- Fixed toothed ring of a 30:1 strain wave reducer, and the flange that its motor adapter bolts to.
- Heights from the reducer's underside; all screws and the dowel are on an 11.5 mm circle.
- Flexible gear inside: 60 teeth, module 0.127, tips 7.66 mm when round, at z = 4.3 to 6.1. It is bent 0.09 mm out and in.
- Bearing ring below: seat at z = 4.7, 9 mm bore with a 0.1 mm chamfer, free down to z = 3.6. Three M1.2 threads (30, 150, 270°); a 0.8 mm dowel (90°) stands up to 1.05 mm proud.
- The M1.2 screws' heads, 1.8 across and 0.5 high, must stay below the adapter's face.
- Adapter: face at z = 6.3, 15 mm recess, six M1.6 screws (0, 60°...) reaching z = 3.8. The ring below has room for their ends.
- 0.25 N m at most. Yearly need: 1,500.

The ratio and the mating gear fix the count: two teeth more than 60, so 62. Tips at 7.68 mm let the round gear pass at any angle, and roots at 7.92 give room for the bent one. The flanks are straight at 25°, which suits a broach. Each is relieved by 0.002 mm at its tip, so that an entering tooth takes its load gradually.

The flange is 15 mm across to centre in the adapter and 1.6 mm thick, which gives the M1.6 screws about one diameter of thread. Recesses 2.4 mm wide and 1 mm deep put the small screws' heads 0.5 mm below the face, with 0.6 mm of steel under them.

A spigot of 8.995 x 0.7 mm centres it in the bearing ring. The dowel's hole is 1.2 mm deep.

It is turned from 42CrMo4 bar that is already tempered, so no quench follows the broach. Pilots and faces are ground on a mandrel held in the teeth, which makes them true to the mesh.

The part in CadQuery (millimetres):

```python
"""Circular spline. Also the flange that the motor's adapter is bolted to."""

import math
import cadquery as cq

RIM_H = 0.8
HOUSING_H = 3.5
STEP_H = 0.4
FLANGE_D = 15
FLANGE_H = 1.6
HOUSING_TOP = RIM_H + HOUSING_H
RING_TOP = HOUSING_TOP + STEP_H
TOP = RING_TOP + FLANGE_H
EDGE = 0.1  # edge breaks and lead-ins
FLANGE_PILOT_H = 0.7
PILOT_PLAY = 0.005  # off each spigot's diameter; spigot and bore are ground
PILOT_ROOT_R = 0.05  # the wheel's corner, which the bore's chamfer clears
BOLTS = 6
BOLT_D = 1.6
FLANGE_PCD = 11.5
FLANGE_SINK_D = 1.8
FLANGE_CHAMFER = 0.25
SCREWS = 3
SCREW_CLEAR_D = 1.3
RECESS_D = 2.4
RECESS_DEPTH = 1
RECESS_SINK_D = 2.7
FLANGE_SCREW_ANGLE = 30
DOWEL_CLEAR_D = 0.85
RING_DOWEL_ANGLE = 90
RING_DOWEL_DEPTH = 1.2  # in the circular spline
RING_BORE = 9
PRESSURE_ANGLE = 25  # the slope of a tooth's path as it enters
RING_TEETH = 62
WAVE_ANGLE = 110  # centre of one tooth space; any angle would do, since the gear inside turns
RING_TIP_D = 7.68  # passes over the round flexspline at any angle
RING_ROOT_D = 7.92
SPACE_W = 0.156  # between the circular spline's straight flanks, on the circle of their tips
RING_RELIEF = 0.002  # off each flank at its tip, so that the tooth which enters the mesh takes its load gradually
RING_RELIEF_H = 0.03
RING_LEAD_D = 8.1  # chamfer on the teeth's lower ends
MOUTH_D = 8.4


def polar(r, angle):
    return r * math.cos(math.radians(angle)), r * math.sin(math.radians(angle))


def ring_outline():
    """The corners of the circular spline's teeth, whose flanks are straight and relieved at their tips."""
    slope = math.tan(math.radians(PRESSURE_ANGLE))
    side = [(d, SPACE_W - (d - RING_TIP_D) * slope) for d in (RING_ROOT_D, RING_TIP_D + 2 * RING_RELIEF_H)]
    side.append((RING_TIP_D, SPACE_W + 2 * RING_RELIEF))
    corners = [(d, -width) for d, width in reversed(side)] + side
    return [polar(d / 2, WAVE_ANGLE + 360 * k / RING_TEETH + math.degrees(width / d)) for k in range(RING_TEETH) for d, width in corners]


bottom = RING_TOP - FLANGE_PILOT_H
bore_r = RING_TIP_D / 2 - EDGE
spigot_r = (RING_BORE - PILOT_PLAY) / 2

spline = (
    cq.Workplane("XZ")
    .moveTo(RING_LEAD_D / 2, bottom)
    .lineTo(spigot_r - EDGE, bottom)
    .lineTo(spigot_r, bottom + EDGE)  # spigot
    .lineTo(spigot_r, RING_TOP - PILOT_ROOT_R)
    .tangentArcPoint((PILOT_ROOT_R, PILOT_ROOT_R), relative=True)
    .lineTo(FLANGE_D / 2 - EDGE, RING_TOP)
    .lineTo(FLANGE_D / 2, RING_TOP + EDGE)
    .lineTo(FLANGE_D / 2, TOP - FLANGE_CHAMFER)
    .lineTo(FLANGE_D / 2 - FLANGE_CHAMFER, TOP)
    .lineTo(MOUTH_D / 2, TOP)
    .lineTo(bore_r, TOP - (MOUTH_D / 2 - bore_r))
    .lineTo(bore_r, bottom + (RING_LEAD_D / 2 - bore_r))
    .close()
    .revolve(360, (0, 0), (0, 1))
)
spline = spline.cut(cq.Workplane("XY").polyline(ring_outline()).close().extrude(TOP))
spline = (
    spline.copyWorkplane(cq.Workplane("XY", origin=(0, 0, TOP)))
    .polarArray(FLANGE_PCD / 2, 0, 360, BOLTS)
    .cskHole(BOLT_D, FLANGE_SINK_D, 90)
    .polarArray(FLANGE_PCD / 2, FLANGE_SCREW_ANGLE, 360, SCREWS)
    .cskHole(RECESS_D, RECESS_SINK_D, 90, RECESS_DEPTH)
    .polarArray(FLANGE_PCD / 2, FLANGE_SCREW_ANGLE, 360, SCREWS)
    .hole(SCREW_CLEAR_D)
)
dowel_hole = (
    cq.Workplane("XY", origin=(0, 0, RING_TOP))
    .center(*polar(FLANGE_PCD / 2, RING_DOWEL_ANGLE))
    .circle(DOWEL_CLEAR_D / 2)
    .extrude(RING_DOWEL_DEPTH)
)

result = spline.cut(dowel_hole)
```
